In a stirring paddle for a cooking pot, one horizontal member joins three stainless 304 pieces, and it is yours to design. Heights are from the pot's base. A 17 mm vertical stem stands on the pot's axis and has an 8.1 mm hole straight across it at height 139. To one side is a 3 mm scraper plate, whose inner edge is 101.3 mm from the axis at that height and leans outward 9.5° from the vertical. To the other side an 8 mm round leg hangs down, its centre line 31 mm from the axis. If the paddle jams, 2.1 N m passes from the stem to the scraper. Hot food and dishwater touch everything, and the yearly need is 3,000.

The stem's hole invites a plain 8 mm rod pushed right through, so one piece serves both sides and the stem holds it square for welding. With the whole 2.1 N m in the long side, bending at the stem is 2.1 N m / 50 mm³ = 42 MPa, well within stainless 304. Using the same steel as its neighbours makes the TIG welds simple and avoids corrosion between unlike metals.

Only the ends need shaping, and a saw does both. On the leg's side the rod is mitred at 45°, so arm and leg meet as a clean elbow with no pocket for food. On the scraper's side it is cut at 9.5°, so it meets the leaning edge without a gap to fill.

The centre line is about 132 mm long. Tumbling takes off the saw burrs before welding. Afterwards pickling takes off the heat tint at the welds, and passivating restores the surface there.

The part in OpenSCAD (millimetres):

```openscad
// Cross arm; z = 0 is the rod's centre line, 139 above the pot's base, and x = 0 is the pot's axis.

$fn = 96;

FLOOR_R = 98;
SLOPE = 9.5;
ROD_D = 8;
ARM_Z = 139;
LEG_X = -31;
BLADE_W = 14;
RIVET_GAP = 6;
SIN = sin(SLOPE);
COS = cos(SLOPE);

// The pot's inside radius at height z.
function wall_r(z) = FLOOR_R + z * SIN / COS;

ARM_END = wall_r(ARM_Z) - RIVET_GAP - BLADE_W;

// side view between the two slanted ends, taller than the rod
module side() {
    rotate([90, 0, 0])
        linear_extrude(height = 2 * ROD_D, center = true)
            polygon([
                [LEG_X + ROD_D, -ROD_D],
                [ARM_END - ROD_D * SIN / COS, -ROD_D],
                [ARM_END + ROD_D * SIN / COS, ROD_D],
                [LEG_X - ROD_D, ROD_D]
            ]);
}

module arm() {
    intersection() {
        rotate([0, 90, 0])
            cylinder(d = ROD_D, h = 3 * ARM_END, center = true);
        side();
    }
}

arm();
```
